Cables rise inside the open, tub-shaped waist of a welding robot, and this part keeps spatter and dropped screws off them. Take the vertical turning axis as datum. At the rear the tub's flat rim is a circle of 213 mm radius, centred 12 mm behind the axis. Four M5 threads lie 197 mm from that centre, at 42, 82, 122 and 162° from the right toward the rear. A motor 130 mm square stands on the axis and has to come out upward with the cover in place; its plugs leave to the left, within 16 mm of the axis line. From 20 mm ahead of the axis the rim climbs. Fitters open the tub to reach the cable grommets. Quantity: 400 a year.

Only the rear of the tub has a flat rim, so I cover only that: a segment of a disc, 213 mm in radius like the rim. It needs no bends. Steel stands hot spatter where a plastic cover would melt through, and 2 mm is stiff enough for a lid that carries nothing. It is laser cut and powder coated.

The front edge steps back round the motor. It runs 71 mm behind the axis there, which leaves 6 mm to the motor's side, so the motor lifts out past it. To the left of the motor the edge lies 52 mm behind the axis, clear of the plugs, and to the right 32 mm. Inner corners have 8 mm radii. Four 5.5 mm holes take the screws, 16 mm in from the rim's edge.

The model, in FreeCAD:

```python
"""Tub cover."""

import FreeCAD as App
import Part
from FreeCAD import Vector

CLEAR = {3: 3.4, 4: 4.5, 5: 5.5, 6: 6.6, 8: 9, 10: 11, 12: 13.5}
UP = Vector(0, 0, 1)

MAIN_MOTOR_FRAME = 130
TUB_Z = 229
RIM_Z = 359
TUB_Y = -12  # the centre of the tub's rear half
TUB_ROWS = [(TUB_Z, 206, 198), (RIM_Z, 213, 250), (445, 214, 298), (535, 212, 326)]  # height, radius, front
TUB_COVER_T, TUB_COVER_Y = 2, -52
TUB_COVER_SCREWS = [Vector(0, TUB_Y, 0) + App.Rotation(UP, a).multVec(Vector(197, 0, 0)) for a in (-42, -82, -122, -162)]


def prism(corners, z, height):
    """An upright prism through corners (x, y)."""
    points = [Vector(x, y, z) for x, y in corners]
    return Part.Face(Part.makePolygon(points + points[:1])).extrude(UP * height)


notch = MAIN_MOTOR_FRAME / 2 + 6
cover = Part.makeCylinder(TUB_ROWS[1][1], TUB_COVER_T, Vector(0, TUB_Y, 0))

opening = prism([(-250, TUB_COVER_Y), (-notch - 50, TUB_COVER_Y), (-notch - 30, -notch), (notch, -notch), (notch + 20, TUB_COVER_Y + 20), (250, TUB_COVER_Y + 20),
                 (250, 250), (-250, 250)], -1, TUB_COVER_T + 2)
# the upright edges along the notch, not those at the outer corners
bends = [e for e in opening.Edges if e.BoundBox.ZLength > 1 and abs(e.CenterOfMass.x) < 200]
opening = opening.makeFillet(8, bends)

holes = [Part.makeCylinder(CLEAR[5] / 2, TUB_COVER_T + 2, p - UP) for p in TUB_COVER_SCREWS]
cover = cover.cut(opening).cut(holes)

result = cover
Part.show(result)
```
